- If a robot's waist runs past its end, this part hits a fixed block, stops the arm and is the part that gets spoiled. It must be replaceable on site.
- It hangs from the turret's flat underside, the datum, 270 mm from the waist axis. The boss there is 64 across and 82 deep, and is bored to suit. A 9 mm hole through its top lets the air out and takes a drift.
- The block's web is 14 thick and stands across the path, from 34 to 65 mm below the datum. The path between the block's cheeks is 46 wide, with its floor at 65.
- Away from the block, the base's cone rises to 86 mm below the datum under the pin.
- The waist must still swing 175° each way, so contact may come no sooner than 5° from the web's middle.
- At full speed the loaded arm has about 9.6 kJ; the motor's brake takes some 2.5.
- 300 a year, and spares.

The 5° rule sets the thickness: 270 x sin 5° = 23.5 mm from web middle to pin centre, less half the web, leaves a radius of 16.5. The pin is 32 mm.

It is turned from heat-treated 42CrMo4 left at about 30 HRC, so that it bends instead of snapping, and ground to slide, 32 g6. A press fit couldn't be undone on site: at 0.06 over its bore the pin would grip with some 100 kN, too much for a 9 mm drift. An M6x25 hexagon screw with a large washer goes through the hole in the boss's top into a thread 15 deep, and holds the pin up.

The turret's designer is asked to bore the boss 32 H7, and to drill the hole in its top 8.5 instead of 9 and tap it M10. The turret's neck closes over the boss and leaves no room to swing a hammer at a drift, but a ratchet spanner reaches in through the neck's window. Its ring for an M10 head is some 32 across, and the neck's near wall, 25 thick, stands under 12 from the hole's middle. The wall is therefore to be cast with a recess beside the hole, 8 deep, 40 wide and 45 up from the boss's top. An M10x40 screw then presses a spent pin 28 out of the 12 thick top, far enough to grip it.

A new pin, 132 long, doesn't go into the 86 between turret and cone. The base's designer is therefore asked for a recess at the cone's front, 40 wide, down to 140 below the datum and in to 250 from the waist axis, with the cone's wall carried round behind it. To change the pin, the M6 screw is taken out, the bent end sawn off, the stub pressed out and the new pin put in over the recess.

- It sits 70 mm deep, over twice its diameter, and stands out 62. That clears the floor by 3 and overlaps the web by 28.
- Taking a yield of 800 MPa, it bends at 800 x 32³ / 6 = 4.4 kN m. With contact 48 below the turret, that is about 90 kN.
- Absorbing 7 kJ at 90 kN would take nearly 80 mm of bending, more than the pin has. Bent some 72°, or 1.26 rad, it slips over the web, and has then taken only 4.4 x 1.26 = 5.5 kJ. So it can't stop the loaded arm at full speed, and the 5° rule leaves no room for a thicker pin.
- The control's designer is therefore asked for a safety-rated limit that holds the waist to half speed over the last 60° each way, and cuts the drive and closes the brake if the arm comes in faster. The brake, about 10 kN m at the waist, needs 41° of that to take off the other 7.2 kJ. That leaves 19°, or about 0.14 s at the waist's full 130° a second, for the limit to trip and the brake to close. The pin then meets 9.6 / 4 = 2.4 kJ, which is 27 mm of bending, or about 31°. That bend has still to be tested.

CAD program (CadQuery, mm):

```python
"""Waist stop pin. z = 0 is its upper end, inside the boss; z runs down, and the turret's underside is at z = 70."""

import cadquery as cq

LEAD_IN = 0.5  # chamfer on bores, spigots and shaft ends
PITCH = {3: 0.5, 4: 0.7, 5: 0.8, 6: 1, 8: 1.25, 10: 1.5, 12: 1.75, 16: 2, 20: 2.5, 24: 3}

WAIST_PIN_D = 32
WAIST_PIN_IN = 70
WAIST_PIN_OUT = 62


def tapped(size, depth):
    """A tapped hole up from z = 0, with its drill point; threads are plain, at their major diameter."""
    drill = size - PITCH[size]
    drill_depth = depth + 2 * PITCH[size]
    return (
        cq.Workplane("XZ")
        .polyline([
            (0, 0),
            (size / 2, 0),
            (size / 2, depth),
            (drill / 2, depth),
            (drill / 2, drill_depth),
            (0, drill_depth + 0.3 * drill),
        ])
        .close()
        .revolve(360, (0, 0, 0), (0, 1, 0))
    )


def make_waist_stop_pin():
    # 32 g6: it slides, so that a bent pin can be changed on site; an M6 screw through the boss's top holds it up
    return (
        cq.Workplane("XY")
        .circle((WAIST_PIN_D - 0.02) / 2)
        .extrude(WAIST_PIN_IN + WAIST_PIN_OUT)
        .faces("<Z").chamfer(1)
        .faces(">Z").chamfer(LEAD_IN)
        .cut(tapped(6, 15))
    )


result = make_waist_stop_pin()
```
